- Front cover of a small driverless vehicle, closing off its computer.
- Datum: centre plane, front face of the cargo box, top of the frame. Sizes run forward (F) and up (U).
- The box is 820 mm wide. A 4 mm gap to it is sealed. A separate cap starts at U 537, with a 4 mm sealed seam.
- Equipment reaches F 186. Nothing may pass F 315.
- A sensor arm, 58 wide and 140 high, leaves each flank at F 155, U 335.
- Two steel brackets on the frame hold the cover. They are bonded inside the flanks at F 71, U 27 to 269, on elastic adhesive 2 mm thick.
- On the front: two 22 mm stop buttons at ±240, U 250; a camera with M20 stem at U 290; a hatch plate 412 x 236 at U 135, with six M6 rivet nuts at ±188 and 0, ±85 from its middle.
- M20 lamp stems: flanks at F 130, U 70; front corners at U 26, with lamp feet made for a 135 mm radius.
- Sun to 60 °C, rain, hands pushing the buttons.
- 200 a year.

At 200 a year a piece over 800 mm wide suits vacuum forming: one mould, and every opening routed or drilled afterwards. ABS forms well and takes paint. The wall is 3 mm, but as drawn the last 25 mm of each flank runs straight on the outside and thins to 2.1 mm at the rear edge. The mould shapes the inside, so the formed sheet will keep its 3 mm there and come out 816 mm wide, still within the box's 820.

The shape is a front and two flanks in one, open at the back, top and bottom, and drawn off its mould forwards. The flanks taper 2 degrees to release it, from 814 mm at the box. The front leans back about 5 degrees. The 135 mm corners match the lamp feet and keep the sheet from thinning as it would at a sharp edge.

It spans U 1 to 533, which leaves the 4 mm seam below the cap, and ends 4 mm short of the box. The front stands at most 292 mm out, clear of the equipment.

The hatch opening is 340 x 200 mm with 12 mm corners, so the plate laps it all round. The arm openings are 62 x 142, which leaves room for a soft collar.

The part in build123d (millimetres):

```python
"""Nose. Drawn in the vehicle's frame: x runs rearward from the middle of the wheelbase, y to the right, z up from the road.
The box's front face is at x = -600 and the top of the frame at z = 570, so F = -600 - x and U = z - 570.
Sizes named _U are distances from the centre plane, not heights."""

import functools
import math
from build123d import *

SKIN = 3
DRAFT = 2
DECK_Z = 570
SKIRT_U = 430
NOSE_LINE = [(-400, 520), (-897, 520), (-845, 1085, 330), (-620, 1320, 420), (-400, 1375)]  # x, z, radius
NOSE_U = 408
NOSE_R = 135
MARKER_X = -730
MARKER_Z = 640
INDICATOR_Z = 600
STOP_U, STOP_Z, CAMERA_Z = 240, 820, 860  # stop buttons and camera on the nose's front
NOSE_HATCH, NOSE_HATCH_Z, HATCH_LAP = (200, 340, 12), 705, 18  # height, width and corner radius of the service opening
POD_X = -755
POD_Z = 905
POD_FOOT = [(175, 58, -70, 70), (240, 58, -70, 70)]
BOX_FRONT = -600
KNEE_Z = 1105
GAP = 4
RIVET_HOLE = 9
X, Y, Z = Vector(1, 0, 0), Vector(0, 1, 0), Vector(0, 0, 1)
PLAN = Plane.XY
SIDE = Plane.XZ
ADD, CUT, COMMON = Mode.ADD, Mode.SUBTRACT, Mode.INTERSECT
FAR = 2000


def tan(degrees):
    return math.tan(math.radians(degrees))


def sin(degrees):
    return math.sin(math.radians(degrees))


def cos(degrees):
    return math.cos(math.radians(degrees))


def grid(xs, ys):
    return [(x, y) for x in xs for y in ys]


def pair(size, about=0):
    return about - size, about + size


def outline(*corners):
    """A polygon; a corner (x, y, r) is rounded."""
    with BuildSketch() as sketch:
        with BuildLine():
            Polyline([c[:2] for c in corners], close=True)
        make_face()
        for x, y, r in (c for c in corners if len(c) > 2):
            fillet(sketch.vertices().sort_by_distance((x, y, 0))[0], r)
    return sketch.sketch


def oblong(x0, x1, y0, y1, r=0):
    return outline(*[(x, y, r) if r else (x, y) for x, y in ((x0, y0), (x1, y0), (x1, y1), (x0, y1))])


def inset(sketch, by):
    with BuildSketch() as smaller:
        add(sketch)
        if by:
            offset(amount=-by, kind=Kind.INTERSECTION)
    return smaller.sketch


def slab(sketch, plane, start, end, mode=ADD):
    extrude(plane.offset(start) * sketch, amount=end - start, dir=plane.z_dir, mode=mode)


def block(x0, x1, y0, y1, z0, z1, mode=ADD):
    with Locations((x0, y0, z0)):
        Box(x1 - x0, y1 - y0, z1 - z0, align=Align.MIN, mode=mode)


def rounds(d, plane, start, end, points=((0, 0),), mode=ADD):
    with Locations([plane.offset(start).location * Pos(*p) for p in points]):
        Cylinder(d / 2, end - start, align=(Align.CENTER, Align.CENTER, Align.MIN), mode=mode)


def holes(d, plane, points=((0, 0),), start=-FAR, end=FAR):
    rounds(d, plane, start, end, points, CUT)


def flank_seat(x, u, z, side):
    return Plane((x, side * u, z), x_dir=Z, z_dir=side * Y)


def nose_flank(x, wall=0):
    """Half the nose's width at x."""
    return NOSE_U - wall + (x - BOX_FRONT) * tan(DRAFT)


@functools.cache
def nose_body(wall=0):
    back, foot = NOSE_LINE[0]
    with BuildPart() as p:
        slab(inset(outline(*NOSE_LINE), wall), SIDE, *pair(SKIRT_U))
        slab(outline(*[(x, s * nose_flank(x, wall)) for x, s in ((0, -1), (0, 1), (-FAR, 1), (-FAR, -1))]), PLAN, 0, FAR, COMMON)
        fillet([e for e in p.edges() if abs(e.center().Y) > 300 and e.center().Z > foot + 20 and e.center().X < back - 20], NOSE_R - wall)
    return p.part


def nose_face(y, z):
    """A place on the nose's leaning front."""
    (x0, z0), (x1, z1, _) = NOSE_LINE[1:3]
    return Plane((x0 + (x1 - x0) * (z - z0) / (z1 - z0), y, z), x_dir=Y, z_dir=(z0 - z1, 0, x1 - x0))


def marker_seat(side):
    return Plane((MARKER_X, side * nose_flank(MARKER_X), MARKER_Z), x_dir=Z, z_dir=(-sin(DRAFT), side * cos(DRAFT), 0))


def indicator_seat(side):
    """The middle of one of the nose's rounded corners."""
    front, flank = nose_face(0, INDICATOR_Z).offset(-NOSE_R), marker_seat(side).offset(-NOSE_R)
    out = (front.z_dir + flank.z_dir).normalized()
    return Plane(flank.intersect(Axis(front.origin, Y)) + NOSE_R * out, x_dir=front.z_dir.cross(flank.z_dir), z_dir=out)


POD_OPENING = (POD_FOOT[0][1] + 4, 2 * POD_FOOT[0][3] + 2, 11)  # width, height, corner radius


def opening(width, height, r):
    return oblong(*pair(height / 2), *pair(width / 2), r)


def pod_seat(side):
    return flank_seat(POD_X + 0.5, NOSE_U, POD_Z, side)


def hatch_screws(size):
    height, width, _ = size
    return grid(pair(width / 2 + HATCH_LAP), (0, *pair(height / 2 - 15)))


with BuildPart() as p:
    add(nose_body())
    block(-FAR, BOX_FRONT - GAP, *pair(NOSE_U - 1), DECK_Z + 1, KNEE_Z - GAP / 2, COMMON)
    add(nose_body(SKIN), mode=CUT)
    for y in pair(STOP_U):
        holes(22.25, nose_face(y, STOP_Z), start=-10, end=10)  # 22 mm panel hole
    holes(20.5, nose_face(0, CAMERA_Z), start=-10, end=10)  # front camera
    slab(opening(*NOSE_HATCH), Plane(nose_face(0, NOSE_HATCH_Z).origin, x_dir=Y, z_dir=X), -30, 30, CUT)
    holes(RIVET_HOLE, nose_face(0, NOSE_HATCH_Z), hatch_screws(NOSE_HATCH), -10, 10)
    for side in pair(1):
        slab(opening(*POD_OPENING), pod_seat(side), -40, 0, CUT)
        holes(20.5, marker_seat(side), start=-10, end=10)
        holes(20.5, indicator_seat(side), start=-10, end=10)

result = p.part
```
